This part joins a model car's glued cab to the frame below, so that the cab can be taken off again. Take the middle of the cab's rear edge, on the frame's top face, as datum. The cab's 5 mm side walls stand with inner faces 50 mm apart, each with a notch in its bottom edge, 5.2 mm long and 5 mm deep, centred 4.8 mm forward. The frame is 4 mm thick and, level with the notches, 26 mm wide, with 2.5 mm holes at 10.8 mm forward on the centre line and at 5 mm forward, 9 mm to each side. From 15.1 mm forward a nut's collar stands above the frame, and a servo follows. A hand on the roof sends about 11.5 N down through each wall. Sixty are made yearly.

The side walls' notches take a 5 mm sheet, so this is laser-cut plywood like any flat panel. Tabs 5 mm wide reach out to 60 mm and carry the walls.

Between the walls the plate is 10 mm deep. A tongue 17 mm wide runs on to 14.5 mm, far enough to hold the front screw and still 0.6 mm short of the nut's collar. The three screws form a triangle, so the cab cannot rock on a single line.

They come up through the frame into 1.5 mm holes, drilled after laser cutting so that 2.2 mm threads bite cleanly.

Each wall's 11.5 N acts 14.5 mm outside the frame's edge: 167 N mm on a 10 x 5 mm section, or 4 MPa.

The part in build123d (millimetres):

```python
"""Floor plate."""

from build123d import *

ply = 5
tight_pilot_d = 1.5  # for 2.2 mm screws in plywood
cab_width = 60
cab_inside = cab_width - 2 * ply
floor_tab_at = 4.8
floor_length, tongue_length, tongue_width = 10, 14.5, 17
floor_screws = [(10.8, 0), (5, -9), (5, 9)]


def span(x0, x1, y0, y1):
    """A rectangle between its edges."""
    with BuildSketch(mode=Mode.PRIVATE) as sketch:
        with Locations(((x0 + x1) / 2, (y0 + y1) / 2)):
            Rectangle(abs(x1 - x0), abs(y1 - y0))
    return sketch.sketch


with BuildPart() as plate:
    with BuildSketch():
        add(span(0, floor_length, -cab_inside / 2, cab_inside / 2))
        add(span(0, tongue_length, -tongue_width / 2, tongue_width / 2))
        with Locations((floor_tab_at, 0)):
            Rectangle(ply, cab_width)
        with Locations(*floor_screws):
            Circle(tight_pilot_d / 2, mode=Mode.SUBTRACT)
    extrude(amount=ply)

result = plate.part
```
